Inside the neck of a lamp's head, this part carries the lamp holder and strengthens the joint with the arm. Datum: lamp axis, z = 0 on the inside of the neck's closed end.

- The neck's end is brass sheet, 1.5 mm thick, and flat inside out to a radius of 16.4 mm.
- A 14 mm brass tube from the arm passes through on the axis. It ends flush with this part and holds a cord grip 10 mm across.
- Two hexagon spacers carry the holder. They are 5 mm across flats, stand 20 mm apart about the axis, and have M3 studs 4 mm long.
- The head is earthed here by an M3 x 4 screw with a tag and a toothed washer, 6 mm across.
- A pull of 40 N on the lamp puts 9 N·m on the joint between neck and tube.

Hot, dry and out of sight; 2,000 a year.

The sheet end alone would hold the tube over 1.5 mm. With a 5 mm disc brazed against it, the joint is 6.5 mm long, and the 9 N·m puts about 9 MPa of shear in the braze instead of 38. The same 5 mm takes the whole of the 4 mm studs in tapped holes, so no nuts are needed in a closed cup.

C260 brass brazes well to the brass neck and tube and gives the earth screw a good contact. The disc is 32 mm across, so it beds on the flat, and its 14.25 mm bore leaves a brazing gap round the tube.

The spacer holes lie 10 mm from the axis, with 1.4 mm of brass towards the bore. The earth hole is a quarter turn away and at 12 mm, where its washer stays 4 mm clear of the cord grip. Laser cutting gives the outline; the holes are drilled and tapped.

CAD program (CadQuery, mm):

```python
"""Neck disc. Brazed into the neck's end and onto the nipple, it takes the lamp holder's spacers and the head's earth screw."""

import cadquery as cq

SOCKET_BORE = 14.25
DISC_D, DISC_T, DISC_EARTH_R = 32, 5, 12
HOLDER_CENTRES = 20
HOLDER_SCREWS = [(-HOLDER_CENTRES / 2, 0), (HOLDER_CENTRES / 2, 0)]


def ring(d, bore, thickness):
    return cq.Workplane("XY").circle(d / 2).circle(bore / 2).extrude(thickness)


result = (
    ring(DISC_D, SOCKET_BORE, DISC_T)
    .faces(">Z")
    .workplane(origin=(0, 0, DISC_T))
    .pushPoints([*HOLDER_SCREWS, (0, DISC_EARTH_R)])
    .hole(3)
)
```
